Pilots change the filter on a drone's camera in the field, with fingers only. Design the holder for the glass. Sizes are from the front face of the camera's snout, on the lens's axis.
- Glass: 17.8 mm wide, 14.4 mm high, 0.7 mm thick, with rounded ends; it is glued in.
- Snout: 15 mm in diameter. On its left and right are catch pockets 0.6 mm deep and 32 degrees wide, with a 45 degree front flank that starts 0.85 mm behind the face. They end 2.6 mm behind it; the camera's body begins 3.7 mm behind it and limits the room.
- The filter must stay level, not rattle, and come off with a firm pull.
- It is the foremost part of the drone and touches walls first, so the glass shouldn't.
- 300 a year.

To hold without tools, the frame snaps on by spring arms. Sintered PA12 bends without cracking and makes the slots and inward barbs in one piece.

A collar of 15.3 mm bore slips over the snout, and four small ribs take up the play. On each side a 0.6 mm slot behind the frame and a slit through the collar free two arms, each about 6 mm long. Their barbs reach 0.45 mm inside the snout's surface. A 30 degree lead-in makes it go on more easily than the 45 degree holding face lets it off; I estimate 5 N on and 9 N off, still to be tested. The barbs are 28 degrees wide in 32 degree pockets, so the frame can turn by only 2 degrees each way.

The glass sits in a recess with 0.4 mm of play, in front of a 13.4 x 10.4 mm window. Four lips stand 0.7 mm proud of it and meet a flat wall first.

The part in CadQuery (millimetres):

```python
"""Lens frame.

The origin is on the camera's tilt axis, with y backwards along the lens and z up.
The snout's front face is at y = -13.2, and the lens's axis at z = 3.6.
"""

from math import cos, radians, sin, sqrt, tan
import cadquery as cq

LENS_Z = 3.6
SNOUT_D = 15
SNOUT_END = -13.2
MODULE_PLAY = 0.4
FRAME_R, FRAME_H, FRAME_FRONT, COLLAR_R, COLLAR_REAR = 9.9, 16.8, -15.1, 8.6, -10.6
PANE_R, PANE_H, PANE_T, LIP_H, LIP_W, SIDE_LIP_W = 8.9, 14.4, 0.7, 0.7, 11.6, 6.6
WINDOW = (13.4, 10.4)
COLLAR_BORE = 15.3
COLLAR_RIB = 0.5
CLIP_SLIT = 0.6
CLIP_ARC = 46
BARB_ARC = 14
BARB = 0.45
BARB_Y = -11.9
BARB_LAND = 0.2
BARB_LEAD_IN = 30


def polar(r, angle):
    return r * cos(radians(angle)), r * sin(radians(angle))


def across(y):
    """The plane square to the lens at y, with its origin on the lens's axis; its normal points forward."""
    return cq.Workplane(cq.Plane(origin=(0, y, LENS_Z), xDir=(1, 0, 0), normal=(0, -1, 0)))


def lens_plane(angle):
    """The plane through the lens's axis, turned by this angle about it: x is the radius and y the camera's y."""
    c, s = polar(1, angle)
    return cq.Workplane(cq.Plane(origin=(0, 0, LENS_Z), xDir=(c, 0, -s), normal=(s, 0, c)))


def flatted_circle(y, r, h):
    """A circle across the lens at y, cut flat at the top and bottom to the height h."""
    x, z = sqrt(r**2 - (h / 2) ** 2), h / 2
    return (
        across(y)
        .moveTo(x, -z)
        .threePointArc((r, 0), (x, z))
        .lineTo(-x, z)
        .threePointArc((-r, 0), (-x, -z))
        .close()
    )


seat, bore, tip = FRAME_FRONT + PANE_T, COLLAR_BORE / 2, SNOUT_D / 2 - BARB
frame = (
    flatted_circle(SNOUT_END, FRAME_R, FRAME_H)
    .extrude(SNOUT_END - FRAME_FRONT + LIP_H)
    .edges("|Y")
    .fillet(1.5)
    .faces("<Y")
    .edges()
    .fillet(0.4)
)

# Four lips stand proud of the pane; the corners between them are flush with it
corners = (
    across(FRAME_FRONT)
    .circle(FRAME_R + 1)
    .extrude(LIP_H)
    .cut(across(FRAME_FRONT).rect(LIP_W, 3 * FRAME_R).extrude(LIP_H))
    .cut(across(FRAME_FRONT).rect(3 * FRAME_R, SIDE_LIP_W).extrude(LIP_H))
)
pane = flatted_circle(seat, PANE_R + MODULE_PLAY / 2, PANE_H + MODULE_PLAY).extrude(PANE_T + LIP_H)
window = across(SNOUT_END).rect(*WINDOW).extrude(SNOUT_END - seat).edges("|Y").fillet(1.2)
frame = frame.cut(corners).cut(pane).cut(window)

# The collar. On each side a slot behind the frame and a slit free two arms, each with a barb at its tip
collar_l = SNOUT_END - COLLAR_REAR
ribs = (  # ribs centre it on the snout
    across(SNOUT_END)
    .pushPoints([polar(SNOUT_D / 2 + COLLAR_RIB, angle) for angle in (60, 120, 240, 300)])
    .circle(COLLAR_RIB)
    .extrude(collar_l)
)
collar = (
    flatted_circle(SNOUT_END, COLLAR_R, FRAME_H)
    .extrude(collar_l)
    .cut(across(SNOUT_END).circle(bore).extrude(collar_l))
    .union(ribs)
)
frame = frame.union(collar)

rise, crest = bore - tip, BARB_Y + BARB_LAND
for side in (0, 180):
    barb = (
        lens_plane(side - BARB_ARC)
        .polyline([
            (bore, BARB_Y - rise),
            (bore, crest + rise / tan(radians(BARB_LEAD_IN))),
            (tip, crest),
            (tip, BARB_Y),
        ])
        .close()
        .revolve(2 * BARB_ARC, (0, 0), (0, 1))
    )
    slot = (
        lens_plane(side - CLIP_ARC)
        .moveTo(tip, SNOUT_END)
        .rect(FRAME_R - tip, CLIP_SLIT, centered=False)
        .revolve(2 * CLIP_ARC, (0, 0), (0, 1))
    )
    frame = frame.union(barb).cut(slot)
frame = frame.cut(across(SNOUT_END).rect(2 * FRAME_R, CLIP_SLIT).extrude(collar_l))

result = frame
```
